The nose of an FPV quadcopter holds its flight camera between two side pieces; this is the right one. It meets trees first. 2,000 a year.

In mm: x outward from the middle plane, y aft of the electronics stack's centre, z above ground.
- Floor plate: top at z = 18, front edge at y = −74, M3 screw from below at (14.2, −68).
- Top plate: underside at z = 38, front edge at y = −84, M3 screw from above at (18, −80).
- A 5 mm crossbar joins both sides. Its end is at x = 11.2, its axis at y = −102.2, z = 11, with an M3 screw from outside.
- A soft camera insert plugs in from inside, from x = 11.2 to 13. About the pivot at y = −86.2, z = 28.1 its plug has corners (±3.4, 3.4) and (±5.2, −8.4), rounded 2.8 mm, the lower end swung 28 degrees forward. Two M2 screws enter it from outside, their heads 3.8 mm across and 1.3 mm high: one at the pivot, the other 5.8 mm below it, which swings 10 to 46 degrees forward as the camera tilts.
- The side panel begins at y = −62.
- The mount above brings part of a 10 N load. Keep it light.

Threads are needed from below and above, in a piece that is thin elsewhere. That suits milling from solid, and 7075-T6 is strong for its mass in a knock.

The frame is 4 mm thick, from x = 11.2 to 15.2. Round the insert a recess leaves a 1.8 mm web, just the length of the plug, and gives the camera screws' heads room. Two windows take out more metal.

The cheek grows outward where screws enter, and in a beam along the top. A rib at the foot reaches x = 17.5 and leaves at least 1.5 mm beside the M3 thread for the first 4.8 mm. Just above, the thread breaks out of the frame's outer face, and a little over 5 mm up it opens into a window. At the top a lug reaches x = 21.3, threaded through its 4.3 mm. The crossbar's screw has a round boss as its seat.

The rear edge stops at y = −62.3, 0.3 mm short of the panel. Inside corners of 1.6 mm let a small end mill through. V cuts along strut and lower rail trim the outer edges.

The model, in FreeCAD:

```python
"""Right cheek: the left one, mirrored at the end, so that it lies at negative x. The sizes below count x outward, as the brief does."""

import math
import FreeCAD as App
import Part
from FreeCAD import Vector

BOTTOM_T, ARM_T, MIDDLE_T, TOP_T = 3, 6, 3, 2
BAY_H = 20
Z_BOTTOM = 6
Z_ARM = Z_BOTTOM + BOTTOM_T
Z_MIDDLE = Z_ARM + ARM_T
Z_DECK = Z_MIDDLE + MIDDLE_T
Z_TOP = Z_DECK + BAY_H
Z_ROOF = Z_TOP + TOP_T
M3_CLEAR = 3.2
CHEEK_FOOT, CHEEK_LUG = (14.2, -68), (18, -80)
CHEEK_X, WEB_X, FRAME_X, BOSS_X, FOOT_X, LUG_X = 11.2, 13, 15.2, 16.5, 17.5, 21.3
CHEEK_R = 1.6  # corners that the cutter leaves
FOOT_THREAD = 8
CROSSBAR, CROSSBAR_BOSS, CROSSBAR_SEAT = (-102.2, 11), 4, 7.4
CHEEK = [(-81, 7), (-75.8, 14), (-75.8, Z_DECK), (-62.3, Z_DECK), (-62.3, Z_TOP), (-84.8, Z_TOP), (-86.8, Z_ROOF), (-91.7, Z_ROOF), (-97.6, 31.5), (-97.6, 19.5)]
CHEEK_NOSE = (-114, 7)  # where the lower rail and the front strut would meet
CHEEK_WINDOWS = [[(-97.7, 10), (-83.3, 10), (-80, 18), (-89.3, 16.8), (-94.8, 18.2), (-97.7, 15)], [(-80.7, 20.7), (-65.5, 24.3), (-65.5, 32.5), (-79, 32.5)]]
CHEEK_RECESS = [(-94.8, 20.3), (-89.3, 18.3), (-81.5, 19.4), (-78, 23), (-58, 27), (-58, 31.3), (-76, 31.3), (-85.5, 32.5), (-86.5, 36), (-90.5, 36), (-94.8, 30.3)]
CHEEK_FOOT_RIB = [(-82.7, 4), (-59, 4), (-59, 25.5), (-77.7, 20.6), (-82.7, 10)]
CHEEK_BEAM = [(-91.5, 33.7), (-59, 33.7), (-59, 43), (-99, 43), (-99, 38.3)]  # runs forward into the crown
CHEEK_BEVELS, BEVEL_DEPTH = [((-98.1, 21.5), (-98.1, 32.5)), ((-97.5, 6.5), (-86.5, 6.5))], 1.3  # V cuts along the edges of front strut and lower rail
LUG_W, LUG_H, LUG_CHAMFER = 8, 4.3, 2
CAMERA_PIVOT = (-86.2, 28.1)
CAMERA_RANGE = (10, 46)
INSERT = [(-3.4, 3.4), (-5.2, -8.4), (5.2, -8.4), (3.4, 3.4)]  # about the pivot, along the middle of the tilt
INSERT_R = 2.8
OUTWARD = Vector(1, 0, 0)


def turned(point, degrees):
    c, s = math.cos(math.radians(degrees)), math.sin(math.radians(degrees))
    return (point[0] * c - point[1] * s, point[0] * s + point[1] * c)


def moved(point, by):
    return (point[0] + by[0], point[1] + by[1])


def shape(points, x, radius=0, blends=()):
    """A polygon of (y, z) points at x, its corners rounded. blends: (corner, radius) of those that differ."""
    corners = []
    for i, point in enumerate(points):
        r = dict(blends).get(point, radius)
        p = Vector(x, *point)
        if r == 0:
            corners.append((p, None, p))
            continue
        u = (Vector(x, *points[i - 1]) - p).normalize()
        v = (Vector(x, *points[(i + 1) % len(points)]) - p).normalize()
        half = u.getAngle(v) / 2
        reach = r / math.tan(half)
        middle = p + (u + v).normalize() * (r / math.sin(half) - r)
        corners.append((p + u * reach, middle, p + v * reach))
    edges = []
    for (start, middle, end), following in zip(corners, corners[1:] + corners[:1]):
        if middle is not None:
            edges.append(Part.Arc(start, middle, end).toShape())
        edges.append(Part.LineSegment(end, following[0]).toShape())
    return Part.Face(Part.Wire(edges))


INSERT_LEAN = sum(CAMERA_RANGE) / 2


def cheek_outline(x):
    return shape([CHEEK_NOSE, *CHEEK], x, CHEEK_R, [(CHEEK_NOSE, CROSSBAR_BOSS)])


def insert_seat(x):
    return shape([moved(turned(p, -INSERT_LEAN), CAMERA_PIVOT) for p in INSERT], x, INSERT_R)


def cheek_bevel(start, end):
    """A groove with 45 degree flanks and round ends, sunk from the frame's outer face."""
    a, b = Vector(FRAME_X, *start), Vector(FRAME_X, *end)
    top, bottom = BEVEL_DEPTH, 0.3  # half widths
    down = Vector(bottom - top, 0, 0)
    across = OUTWARD.cross(b - a).normalize()
    section = [a + across * top, a - across * top, a - across * bottom + down, a + across * bottom + down]
    groove = Part.Face(Part.makePolygon(section + section[:1])).extrude(b - a)
    ends = []
    for p, out in ((a, across), (b, across * -1)):
        half = Part.Face(Part.makePolygon([p, p + out * top, p + out * bottom + down, p + down, p]))
        ends.append(half.revolve(p, OUTWARD, 180))
    return groove.multiFuse(ends).removeSplitter()


def cheek_lug():
    lug = Part.makeBox(LUG_X - FOOT_X, LUG_W, LUG_H, Vector(FOOT_X, CHEEK_LUG[1] - LUG_W / 2, Z_TOP - LUG_H))
    outer = [e for e in lug.Edges if e.BoundBox.XMin > LUG_X - 0.01 and e.BoundBox.ZLength > 1]
    return lug.makeChamfer(LUG_CHAMFER, outer)


def make_left_cheek():
    part = cheek_outline(CHEEK_X).extrude(OUTWARD * (FRAME_X - CHEEK_X))
    for start, end in CHEEK_BEVELS:
        part = part.cut(cheek_bevel(start, end))

    seat = Part.makeCylinder(CROSSBAR_SEAT / 2, BOSS_X - FRAME_X, Vector(FRAME_X, *CROSSBAR), OUTWARD)
    raised = OUTWARD * (FOOT_X - FRAME_X)
    outline = cheek_outline(FRAME_X).extrude(raised)
    rib = shape(CHEEK_FOOT_RIB, FRAME_X).extrude(raised).common(outline)
    beam = shape(CHEEK_BEAM, FRAME_X).extrude(raised).common(outline)
    for piece in (seat, rib, beam, cheek_lug()):
        part = part.fuse(piece).removeSplitter()

    part = part.cut(shape(CHEEK_RECESS, WEB_X, CHEEK_R).extrude(OUTWARD * (LUG_X - WEB_X)))
    through = OUTWARD * (LUG_X - CHEEK_X)
    for window in CHEEK_WINDOWS:
        part = part.cut(shape(window, CHEEK_X, CHEEK_R).extrude(through))
    part = part.cut(insert_seat(CHEEK_X).extrude(through))
    part = part.cut(Part.makeCylinder(M3_CLEAR / 2, LUG_X - CHEEK_X, Vector(CHEEK_X, *CROSSBAR), OUTWARD))

    for place, z, depth in ((CHEEK_FOOT, Z_DECK, FOOT_THREAD), (CHEEK_LUG, Z_TOP - LUG_H, LUG_H)):  # M3 through
        part = part.cut(Part.makeCylinder(3 / 2, depth, Vector(*place, z)))
    return part.removeSplitter()


result = make_left_cheek().mirror(Vector(0, 0, 0), OUTWARD)
Part.show(result)
```
